Six strings of a bowed lyre cross this bridge, and one flat bow stroke must sound them all. Datum: x along the bridge from the outer side of its soundpost, z up from the soundboard, in mm.

- Strings at x 14, 25.5, 37, 44.5, 65 and 72.5, gauges 0.8, 0.65, 0.28, 0.75, 0.7 and 0.25, crossing 18 degrees off square.
- Their middles lie at z 5.5 to 5.9 at the nuts, 342 to 353 away. Their tops must all lie at z 22, 30 from the bridge.
- Down force 85 N in all.
- Soundpost from x 0 to 12, through a hole in the soundboard. Its 4 thick tongue, 17 high and up to 18 wide with a corner of radius 4.5, rises against the tail side.
- Stiffening bars under the soundboard at x 41.5 and 79.4; load belongs there.
- 40 a year.

The bow is flat, so the top is flat, 23.5 mm high, and the notches do the levelling. Each is cut as deep as its string needs, 0.35 mm for the plain wires and up to 1.22 mm for the thickest. They are 60 degree vees, turned 18 degrees to follow the strings.

Two arches of radius 12 leave feet at x 36 to 47 and 71 to 88.5, over the bars. Above each arch 11.5 mm of wood remains, less the notches. Maple with the grain along the top carries bending over the arches; upright grain would split there.

The bridge is 7 mm thick. A pocket 4 mm deep, 0.1 mm larger than the tongue, houses the soundpost and leaves 3 mm behind it. The top edges are rounded 3 mm, which shortens the strings' contact.

Outline and pocket are routed flat in one set-up, so the feet and the post's seat agree. Then the bridge stands in a vise for its top and all six notches.

The part in OpenSCAD (millimetres):

```openscad
// Bridge. The grain runs along the top, over the arches.

$fn = 96;

NUT_Y = 501;
NUT_TOP = 5.7;
SLOT_ANGLE = 90;
SLOT_DEPTH = 0.4;
SLOT_FALL = 10;
DRONE_Y = 515.5;
GLUE_GAP = 0.1;
BRIDGE_AT = [-46.5, 170];
BRIDGE_SLANT = -18;
BRIDGE_LENGTH = 88.5;
BRIDGE_THICK = 7;
BRIDGE_R = 3;
LEG_WIDTH = 12;
FOOT_WIDTH = 11;
ARCH_WIDTH = 24;
BRIDGE_HEIGHT = 23.5;
// the long leg is let into the face toward the tail
LAP_WIDTH = 18;
LAP_HEIGHT = 17;
LAP_DEPTH = 4;
LAP_R = 4.5;
NOTCHES = [14, 25.5, 37, 44.5, 65, 72.5];
NOTCH_ANGLE = 60;
// so far up from the bridge, the tops of all strings lie at this height
BOW_AT = 30;
BOW_Z = 22;
GAUGES = [
    0.8,   // G3, silver on nylon
    0.65,  // G4, aluminium on nylon
    0.28,  // C5, plain steel
    0.75,  // C4, silver on nylon
    0.7,   // D4, silver on nylon
    0.25,  // D5, plain steel
];
eps = 0.01;

// How far a string's middle lies above the root of a vee.
function seat(i, angle) = GAUGES[i] / 2 / sin(angle / 2);

// A string's middle at the front edge of its slot, as [y, z].
function on_nut(i) =
    [(i < 2 ? DRONE_Y : NUT_Y) + seat(i, SLOT_ANGLE) * sin(SLOT_FALL),
     NUT_TOP - SLOT_DEPTH + seat(i, SLOT_ANGLE) * cos(SLOT_FALL)];

// The height of a notch's root in the bridge: each is as deep as brings
// its string's top level with the others under the bow.
function notch_z(i) =
    let (
        nut = on_nut(i),
        length = nut[0] - (BRIDGE_AT[1] + NOTCHES[i] * sin(BRIDGE_SLANT)),
        middle = nut[1] + (BOW_Z - GAUGES[i] / 2 - nut[1]) * length / (length - BOW_AT)
    )
    round((middle - seat(i, NOTCH_ANGLE)) * 100) / 100;

// A groove, with its root at the origin; it runs along y.
module vee(angle, depth = 2) {
    half = depth * tan(angle / 2);
    rotate([90, 0, 0])
        linear_extrude(2 * BRIDGE_THICK, center = true)
            polygon([[0, 0], [half, depth], [-half, depth]]);
}

// Two arches between the stub for the long leg and two feet.
module arches() {
    for (i = [0:1])
        translate([LEG_WIDTH + ARCH_WIDTH / 2 + i * (ARCH_WIDTH + FOOT_WIDTH), 0, 0])
            rotate([90, 0, 0])
                cylinder(h = 2 * BRIDGE_THICK, d = ARCH_WIDTH, center = true);
}

// Where the long leg laps the bridge's face.
module lap(gap = 0) {
    translate([0, LAP_DEPTH - BRIDGE_THICK / 2, 0])
        rotate([90, 0, 0])
            linear_extrude(LAP_DEPTH + eps)
                offset(r = LAP_R + gap)
                    offset(delta = -(LAP_R + gap))
                        square([2 * (LAP_WIDTH + gap), 2 * (LAP_HEIGHT + gap)], center = true);
}

// An upright profile with its two top corners rounded.
module round_top(width) {
    hull() {
        translate([-width / 2, 0])
            square([width, BRIDGE_HEIGHT - BRIDGE_R]);
        for (side = [-1, 1])
            translate([side * (width / 2 - BRIDGE_R), BRIDGE_HEIGHT - BRIDGE_R])
                circle(BRIDGE_R);
    }
}

// The block, rounded along all four edges of its top.
module blank() {
    translate([BRIDGE_LENGTH / 2, 0, 0])
        intersection() {
            rotate([90, 0, 0])
                linear_extrude(BRIDGE_THICK + 2, center = true)
                    round_top(BRIDGE_LENGTH);
            rotate([90, 0, 90])
                linear_extrude(BRIDGE_LENGTH + 2, center = true)
                    round_top(BRIDGE_THICK);
        }
}

module bridge() {
    difference() {
        blank();
        arches();
        lap(GLUE_GAP);
        for (i = [0:5])
            translate([NOTCHES[i], 0, notch_z(i)])
                rotate([0, 0, -BRIDGE_SLANT])
                    vee(NOTCH_ANGLE);
    }
}

bridge();
```
